This is the lower half of a 155 g toy quadcopter's body, and everything else hangs on it. Datum: centre of the joint with the upper half, nose toward -y, z up; rotor axes at (±69, ±69).

Each drive rests two lugs with 3.3 mm holes at z -1, 12.5 mm inboard of its axis and 9.2 mm to either side. Its 22.6 mm wheel runs down to z -10.2, and motor air must leave below it. Skid pegs, 5 x 4 mm, enter at (±39.6, ±39.6) from z -24.5, and their barbs catch at z -14.4. The board tray rests at z -9, with screws at (±21, ±11) and 1.4 x 2.2 mm locating slots at (±8.6, 44). A 25 x 43 x 10 mm battery lies beneath, behind a door 36.8 x 45.5 mm on 1.8 mm pins at y -4.5, z -19. The camera bracket screws on at z -21, at (-12, -13.6) and (4, -13.6). Lamp lenses, 15.9 x 6.5 mm, face down 70.5 mm out along each arm. The upper half is screwed on from below through every drive lug and 35 mm out along each arm, and a guard 113.6 mm out, with 1.7 mm screws. The power switch's knob, 1.5 mm square, slides 2 mm across the tail at z -1.4. The camera's socket, 4.25 x 3.2 mm, is glued into the belly at (11.5, -15.7). We need 100,000 a year.

At 100,000 a year with this many seats in one piece, I injection mould it in ABS, parted at the joint. The wall is 0.9 mm, since the whole aircraft weighs only 155 g. All posts and ribs widen toward the floor, so they draw upward with the core.

Under each drive lug stands a 5.2 mm post with a 3.1 mm spigot, which locates the 3.3 mm hole. Screws enter from below through recesses in the posts. Eleven ramped tabs rise 2.4 mm above the joint and guide the upper half on.

The belly drops to z -21 as a hump round the battery, with the hatch cut in its floor. The hinge slots are open at the top, so the door drops in from above. Skid sockets are 5.2 x 4.2 mm and 10.1 mm deep, in shoes that reach below the belly to z -24.5. Under each wheel the floor is a grille with six 1.3 mm spokes, which lets the motor's air out.

The part in build123d (millimetres):

```python
"""Lower shell."""

import math
from functools import cache
from build123d import *

ROTOR_XY = 69
ARM = ROTOR_XY * math.sqrt(2)
ARM_ANGLES = (225, 315, 45, 135)  # front left, front right, rear right, rear left, as seen from in front
WALL = 0.9
DRAFT = 2
FINE_DRAFT = 0.6  # bosses, ribs and bores
PLAY = 0.2
GLUE_GAP = 0.1
POD_R, POD_TOP, POD_DEPTH = 16, 7.5, 13
STATIONS = (0, 30, 55, 76, 87, ARM)
RIDGE = (17.3, 15.6, 11.3, 7.8, POD_TOP, POD_TOP)
KEEL = (19.5, 19.9, 16, 12, POD_DEPTH, POD_DEPTH)
RIDGE_FULLNESS = (0.7, 0.66, 0.58, 0.68, 0.8, 0.8)  # 0.55 is an ellipse, 1 nearly square
TAIL_FULLNESS = (0.56, 0.54, *RIDGE_FULLNESS[2:])  # the back falls away toward the tail
KEEL_FULLNESS = (0.72, 0.92, 0.8, 0.78, 0.88, 0.92)
NOSE, WAIST = 40, 34
TAIL = 50
NECK = ((77, 12), (87, 13.5), (ARM, POD_R))  # seam line as (s, t)
NOSE_FLANK = ((NOSE / math.sqrt(2),) * 2, (43, 18.5), (60, 13.8), *NECK)
WAIST_FLANK = ((WAIST / math.sqrt(2),) * 2, (39, 16), (58, 13), *NECK)
TAIL_FLANK = ((TAIL / math.sqrt(2),) * 2, (47.5, 24.5), (62, 16), *NECK)
BELLY = -21
BELLY_FLOOR = BELLY + WALL
HUMP_BOTTOM = (43, -38.8, TAIL - 2)  # width, front, rear
HUMP_TOP, HUMP_TOP_Z = (51, -39.5, TAIL - 1.5), -2
CHIN_R, HUMP_CORNER, HUMP_EDGE = 18, 8, 2.2
SHOE_S, SHOE_LENGTH, SHOE_D, SHOE_BOTTOM = 56, 8.7, 6.8, -24.5  # skid sockets
SHOE_CORE_S, SHOE_CORE, SHOE_TOP = 48.3, 7, -14.4
DECK = 1
EAR_S = -12.5
EAR_T = 9.2
SPIGOT_D = 3.1
MOTOR_LEAD_D = 0.8
LEAD_SLOT = 2 * MOTOR_LEAD_D - 0.1  # pinches a motor's two leads
FORK_S, FORK_WIDE, FORK_SEAT, FORK_TOP = 43, 4.4, -6, -2  # keeps each arm's leads off its post and the seam
SCREW_CLEAR = 1.9
SCREW_PILOT = 1.35
HEAD_ROOM = 3.6
POST_D, BOSS_D = 5.2, 3.8
CENTRE_POST_S, CENTRE_POST_TOP = 35, 7
LUG_D = 5.6
LUG_BOTTOM = -8.5
LUG_SEAT = -3.2
SCREW_SEATS = ((ARM + EAR_S, EAR_T, -DECK - 1.2), (ARM + POD_R, 0, LUG_SEAT), (CENTRE_POST_S, 0, CENTRE_POST_TOP - 2))  # s, t, z
TAB_DEPTH, TAB_RISE = 1.2, 2.4  # guide and locate the upper shell
RAMP = (0.7, 1.6)  # lead-in of tabs, stops and hooks: across, along
SKID_XY = SHOE_S / math.sqrt(2)
SKID_PEG = (5, 4)
BRACKET_SCREWS, BRACKET_BOSS_TOP = ((-12, -13.6), (4, -13.6)), -15.5
BELLY_SOCKET_AT, BELLY_COLLAR = (11.5, -15.7), 2.8  # the camera plugs in from outside
CELL = (25, 43, 10)
CELL_PAD_FITTED = 1.1
BAY_X, BAY_FRONT, DOOR_END, DOOR_GAP = 18.6, -11, 41, 0.2
HINGE_Y = -4.5
HINGE_Z = -19
HINGE_PIN_D = 1.8
HATCH_FRONT = HINGE_Y - (HINGE_Z - BELLY)
LATCH_WIDE = 10
LATCH_THICK = 1.4
LATCH_GAP = 2.3
LATCH_END = DOOR_END + LATCH_GAP + LATCH_THICK
TRAY_Z = BELLY_FLOOR + CELL_PAD_FITTED + CELL[2]
TAIL_RIB_X, TAIL_TAB_Y, TAIL_TAB = 8.6, TAIL - 6, (1.2, 1.8, 1.5)
BOARD_HOLE = (BAY_X + 2.4, 11)
SIGNAL_SOCKET = (4.25, 3.2, 4.2)
SWITCH_Z = -1.4
KNOB = (1.5, 4, 1.5)
SWITCH_TRAVEL = 2
KNOB_SLOT = KNOB[0] + SWITCH_TRAVEL + 1
LENS_S = 70.5
LENS_SIZE = (16, 6.6)
LENS_SEAT = -9.5
SPOKES, SPOKE_WIDE, GRILLE_R = 6, 1.3, (2.5, 10.4)
OUTLETS, OUTLET, OUTLET_S, OUTLET_PITCH = 3, (5, 1.8), -14.3, 3.2
GILLS, GILL, GILL_S, GILL_T, GILL_PITCH, GILL_ANGLE = 3, (4.6, 1.6), 53, 7.2, 3.8, 60


def on_arm(angle, s=ARM, t=0, z=0):
    return Rot(0, 0, angle) * Pos(s, t, z)


def tan(degrees):
    return math.tan(math.radians(degrees))


def rates(values):
    """Slopes of a fair curve through evenly spaced values, which never overshoots them."""
    steps = [b - a for a, b in zip(values, values[1:])]
    return [steps[0], *(2 * a * b / (a + b) if a * b > 0 else 0 for a, b in zip(steps, steps[1:])), steps[-1]]


def ribs(flank, side, inset):
    """The four control points of each rib of a flank, above (side 1) or below (-1) the seam, inset from the outside."""
    heights, fullness = (RIDGE, TAIL_FULLNESS if flank == TAIL_FLANK else RIDGE_FULLNESS) if side > 0 else (KEEL, KEEL_FULLNESS)
    slopes = [0, *(dh / ds for dh, ds in zip(rates(heights)[1:], rates(STATIONS)[1:]))]
    runs = [Vector(1, -1), *(Vector(ds, dt) for ds, dt in list(zip(*(rates(v) for v in zip(*flank))))[1:-1]), Vector(1, 0)]
    result = []
    for s, high, full, slope, edge, run in zip(STATIONS, heights, fullness, slopes, flank, runs):
        inward = Vector(run.Y, -run.X).normalized()
        high -= inset * math.hypot(1, slope)
        foot = Vector(edge) + inward * inset
        reach = (foot - Vector(s, 0)) * full
        crown = Vector(s, 0, side * high)
        shoulder = crown + reach + Vector(0, 0, side * slope * reach.X)
        cheek = foot + inward * (full * high * tan(DRAFT)) + Vector(0, 0, side * full * high)
        result.append((crown, shoulder, cheek, foot))
    return result


def flank_faces(flank, side, inset):
    """A fair surface through the ribs, square to the mirror plane at its root and tangent to the pod at its end."""
    net = ribs(flank, side, inset)
    lines = [[Vector(v) for v in zip(*(rates(c) for c in zip(*line)))] for line in zip(*net)]
    ways = [list(way) for way in zip(*lines)]
    root, across = net[0], Vector(1, -1).normalized()
    skew = ways[0][0].X / math.sqrt(2) / (3 * (root[1] - root[0]).length)
    ways[0] = [across * way.dot(across) + (root[min(k + 1, 3)] - root[k]) * (skew * (3 - k)) for k, way in enumerate(ways[0])]
    ways[0][0] = Vector(STATIONS[1], 0, 0)
    ways[-1] = [Vector(way.X, 0, 0) for way in ways[-1]]
    return [Face.make_bezier_surface([list(a), [p + w / 3 for p, w in zip(a, u)], [p - w / 3 for p, w in zip(b, v)], list(b)])
            for a, b, u, v in zip(net, net[1:], ways, ways[1:])]


@cache
def skin(side, inset=0.0):
    """The X-shaped body above or below the seam, as one solid."""
    pod_axis = Axis((ARM, 0, 0), (0, 0, -1))
    pod_end = Face.revolve(Edge.make_bezier(*ribs(WAIST_FLANK, side, inset)[-1]), 180, pod_axis)
    flanks = ((NOSE_FLANK, WAIST_FLANK), (WAIST_FLANK, NOSE_FLANK), (TAIL_FLANK, WAIST_FLANK), (WAIST_FLANK, TAIL_FLANK))
    faces = []
    for angle, (left, right) in zip(ARM_ANGLES, flanks):
        arm = [pod_end, *flank_faces(left, side, inset), *(f.mirror(Plane.XZ) for f in flank_faces(right, side, inset))]
        faces += [f.rotate(Axis.Z, angle) for f in arm]
    rim = [e for e in Shell(faces).edges() if abs(e.position_at(0.5).Z) < 1e-6]
    return Solid(Shell([*faces, Face(Wire(rim))])).fix()


def cone(d, z0, z1, draft=FINE_DRAFT, mode=Mode.ADD):
    """A round feature, d across at z0, that narrows toward z1 by its draft."""
    r0, r1 = d / 2, d / 2 - abs(z1 - z0) * tan(draft)
    plane = Plane((0, 0, z0), z_dir=(0, 0, z1 - z0))
    add(Solid.make_cone(r0, r1, abs(z1 - z0), plane) if draft else Solid.make_cylinder(r0, abs(z1 - z0), plane), mode=mode)


def outline(width, length, radius=0.0, at=(0, 0, 0)):
    """A rounded rectangle; with a radius of half its width, a slot."""
    with BuildSketch(mode=Mode.PRIVATE) as sketch:
        if 2 * radius >= min(width, length) - 1e-6:
            SlotOverall(max(width, length), min(width, length), rotation=90 * (length > width))
        elif radius:
            RectangleRounded(width, length, radius)
        else:
            Rectangle(width, length)
    return sketch.sketch_local.face().translate(at)


def block(width, length, z0, z1, radius=0.0, draft=FINE_DRAFT, mode=Mode.ADD):
    """A rib, pad or pocket, width x length at z0, that narrows toward z1 by its draft."""
    face = (Plane((0, 0, z0), x_dir=(1, 0, 0), z_dir=(0, 0, z1 - z0)) * outline(width, length, radius))
    way = Vector(0, 0, z1 - z0)
    add(Solid.extrude_taper(face, way, draft) if draft else Solid.extrude(face, way), mode=mode)


def ramped(width, thick, z0, z1):
    """A tab, stop or hook from its root at z0 to its tip at z1. Its +y face lies at y = 0 and leans back at the tip as a lead-in."""
    knee = z1 - math.copysign(RAMP[1], z1 - z0)
    sections = []
    for z, back in ((z0, 0), (knee, 0), (z1, RAMP[0])):
        draft = 2 * (z - knee) / math.copysign(1, z0 - z1) * tan(FINE_DRAFT)
        sections.append(outline(width + draft, thick + draft - back, 0, (0, -(thick + back) / 2, z)).outer_wire())
    add(Solid.make_loft(sections, ruled=True))


def four(x, y):
    return [(i * x, j * y) for i in (-1, 1) for j in (-1, 1)]


def arms(s=ARM, t=0):
    """The same place on all four arms; with t, on both sides of each."""
    return Locations(*(on_arm(angle, s, side * t) for angle in ARM_ANGLES for side in ((-1, 1) if t else (1,))))


@cache
def hump(inset=0.0):
    with BuildPart() as part:
        for (width, front, rear), z in ((HUMP_BOTTOM, BELLY + inset), (HUMP_TOP, HUMP_TOP_Z + inset)):
            with BuildSketch(Plane.XY.offset(z)) as section:
                with Locations((0, (front + rear) / 2)):
                    Rectangle(width - 2 * inset, rear - front - 2 * inset)
                fillet(section.vertices().group_by(Axis.Y)[0], CHIN_R - inset)
                fillet(section.vertices().group_by(Axis.Y)[-1], HUMP_CORNER - inset)
        loft(ruled=True)
        fillet(part.edges().group_by(Axis.Z)[0], HUMP_EDGE - inset)
    return part.part


def tab_places():
    """Where the tabs stand on the seam, each with its y pointing out of the body."""
    on_body = [Rot(0, 0, angle) * Pos(0, reach) for angle, reach in ((90, WAIST), (180, NOSE), (270, WAIST))]
    return on_body + [on_arm(angle, NECK[0][0]) * Rot(0, 0, turn) * Pos(0, NECK[0][1]) for angle in ARM_ANGLES for turn in (0, 180)]


@cache
def lower_fittings():
    """Posts, ribs and collars on the floor of the lower shell, before its skin trims them."""
    low = BELLY - 1
    with BuildPart() as part:
        with arms(ARM + EAR_S, EAR_T):
            cone(POST_D, -DECK, low, -FINE_DRAFT)
            cone(SPIGOT_D, -DECK, -0.1, DRAFT)
        with arms(ARM + EAR_S, EAR_T + POST_D / 2):
            block(POST_D - 1, POST_D - 1, -DECK - 0.3, -POD_DEPTH, 0, -FINE_DRAFT)
        with arms(ARM + POD_R):
            cone(POST_D, 0, -POD_DEPTH, -FINE_DRAFT)
        with arms(CENTRE_POST_S):
            cone(POST_D, CENTRE_POST_TOP, low, -FINE_DRAFT)
        with arms(FORK_S):  # a drop of glue keeps the leads in it
            block(WALL, FORK_WIDE, FORK_TOP, low, 0, -FINE_DRAFT)
            block(3 * WALL, LEAD_SLOT, FORK_SEAT, FORK_TOP + 1, 0, -2 * DRAFT, Mode.SUBTRACT)
        with arms(SHOE_S):
            cone(SHOE_D + 0.4, SHOE_TOP, -KEEL[1], -FINE_DRAFT)
        with arms(LENS_S):
            block(LENS_SIZE[0] + 2 * WALL, LENS_SIZE[1] + 2 * WALL, LENS_SEAT, -KEEL[0], LENS_SIZE[1], -FINE_DRAFT)
        with Locations(*((side * (BAY_X + WALL / 2 + 0.15), (BAY_FRONT + LATCH_END) / 2) for side in (-1, 1))):
            block(WALL, LATCH_END - BAY_FRONT, TRAY_Z, low, 0, -FINE_DRAFT)
        with Locations(*four(*BOARD_HOLE)):
            cone(BOSS_D, TRAY_Z, low, -FINE_DRAFT)
        with Locations(*BRACKET_SCREWS):
            cone(BOSS_D, BRACKET_BOSS_TOP, low, -FINE_DRAFT)
        with Locations(BELLY_SOCKET_AT):
            block(SIGNAL_SOCKET[0] + 2 * WALL + GLUE_GAP, SIGNAL_SOCKET[1] + 2 * WALL + GLUE_GAP, BELLY + BELLY_COLLAR, low, WALL, -FINE_DRAFT)
        for side in (-1, 1):  # carry and locate the tray's tail under the switch
            with Locations((side * TAIL_RIB_X, TAIL_TAB_Y + TAIL_TAB[1])):
                block(TAIL_TAB[0], 3 * TAIL_TAB[1], TRAY_Z, low, 0, -FINE_DRAFT)
            with Locations((side * TAIL_RIB_X, TAIL_TAB_Y)):
                block(*TAIL_TAB[:2], TRAY_Z, TRAY_Z + TAIL_TAB[2])
        with Locations(*tab_places()):
            with Locations((0, -WALL - 0.15)):
                ramped(WALL, TAB_DEPTH, 0, TAB_RISE)
                block(WALL + 0.1, 2 * TAB_DEPTH + 0.1, 0, -POD_DEPTH, 0, -FINE_DRAFT)
    return part.part


@cache
def lower_openings():
    """Screw recesses, sockets, windows and the hatch of the lower shell"""
    with BuildPart() as grille:
        with BuildSketch(Plane.XY.offset(-POD_DEPTH - 1)) as windows:
            Circle(GRILLE_R[1])
            Circle(GRILLE_R[0], mode=Mode.SUBTRACT)
            with PolarLocations(GRILLE_R[1] / 2, SPOKES):
                Rectangle(GRILLE_R[1] + 1, SPOKE_WIDE, mode=Mode.SUBTRACT)
            fillet(windows.vertices(), 0.4)
        extrude(amount=4)
    with BuildPart() as part:
        for s, t, seat in SCREW_SEATS:
            with arms(s, t):
                cone(HEAD_ROOM, seat, BELLY - 1, -FINE_DRAFT)
                cone(SCREW_CLEAR, seat, seat + 4, 0)
        with Locations(*four(SKID_XY, SKID_XY)):
            block(SKID_PEG[0] + PLAY, SKID_PEG[1] + PLAY, SHOE_BOTTOM, SHOE_TOP + 1, SKID_PEG[0])
        with arms(LENS_S):
            block(*LENS_SIZE, LENS_SEAT + 1, -KEEL[0], LENS_SIZE[1], 0)
        with arms():
            add(grille.part)
        for side in (-1, 1):
            with arms(GILL_S), GridLocations(GILL_PITCH, 1, GILLS, 1), Locations(Pos(0, side * GILL_T) * Rot(0, 0, side * GILL_ANGLE)):
                block(*GILL, -POD_DEPTH + 4, BELLY, GILL[1], 0)
        with arms(ARM + OUTLET_S), GridLocations(1, OUTLET_PITCH, 1, OUTLETS):
            block(*OUTLET, -POD_DEPTH + 4, -POD_DEPTH - 1, OUTLET[1], 0)
        with Locations((0, (HATCH_FRONT + DOOR_END + DOOR_GAP) / 2)):
            block(2 * BAY_X, DOOR_END + DOOR_GAP - HATCH_FRONT, BELLY - 1, BELLY_FLOOR + 0.5, 0, 0)
        with Locations((0, DOOR_END)):  # the latch's notch
            block(LATCH_WIDE + 3 * DOOR_GAP, 2 * (LATCH_END + DOOR_GAP - DOOR_END), BELLY - 1, BELLY_FLOOR + 0.5, 0, 0)
        with Locations((0, HINGE_Y)):  # slots for the door's pins
            block(2 * (BAY_X + 2 * WALL), HINGE_PIN_D + DOOR_GAP, HINGE_Z - HINGE_PIN_D / 2 - DOOR_GAP / 2, TRAY_Z + 1, 0, -FINE_DRAFT)
        with Locations(*four(*BOARD_HOLE)):
            cone(SCREW_PILOT, TRAY_Z, TRAY_Z - 7, 0)
        with Locations(*BRACKET_SCREWS):
            cone(SCREW_PILOT, BELLY - 1, BRACKET_BOSS_TOP + 1, 0)
        with Locations(BELLY_SOCKET_AT):
            block(SIGNAL_SOCKET[0] + GLUE_GAP, SIGNAL_SOCKET[1] + GLUE_GAP, BELLY - 1, BELLY + BELLY_COLLAR + 1, 0, 0)
        with Locations((0, TAIL)):  # the switch's knob
            block(KNOB_SLOT, 4, SWITCH_Z - KNOB[2] / 2 - 0.3, 1, 0, -DRAFT)
    return part.part


@cache
def make_lower_shell():
    outside, inside, belly, belly_room, fittings, openings = skin(-1), skin(-1, WALL), hump(), hump(WALL), lower_fittings(), lower_openings()
    with BuildPart() as shoe_cores:
        with arms(SHOE_CORE_S):
            block(SHOE_CORE, SHOE_D - 2 * WALL, SHOE_BOTTOM + WALL, -POD_DEPTH, SHOE_D, -2 * DRAFT)
    with BuildPart() as shoes_and_lugs:
        with arms(SHOE_S - SHOE_LENGTH / 2):
            block(SHOE_LENGTH + SHOE_D, SHOE_D, SHOE_BOTTOM, -POD_DEPTH + 1, SHOE_D, -2 * DRAFT)
        with arms(ARM + POD_R):
            cone(LUG_D, 0, LUG_BOTTOM, FINE_DRAFT)
    with BuildPart() as standing:  # what rises above the seam
        add(fittings)
        split(bisect_by=Plane.XY)
    with BuildPart() as room:
        add([inside, belly_room, shoe_cores.part])
        add(fittings, mode=Mode.SUBTRACT)
    with BuildPart() as shell:
        add([outside, belly, shoes_and_lugs.part, standing.part])
        add([room.part, openings], mode=Mode.SUBTRACT)
    return shell.part


result = make_lower_shell()
```
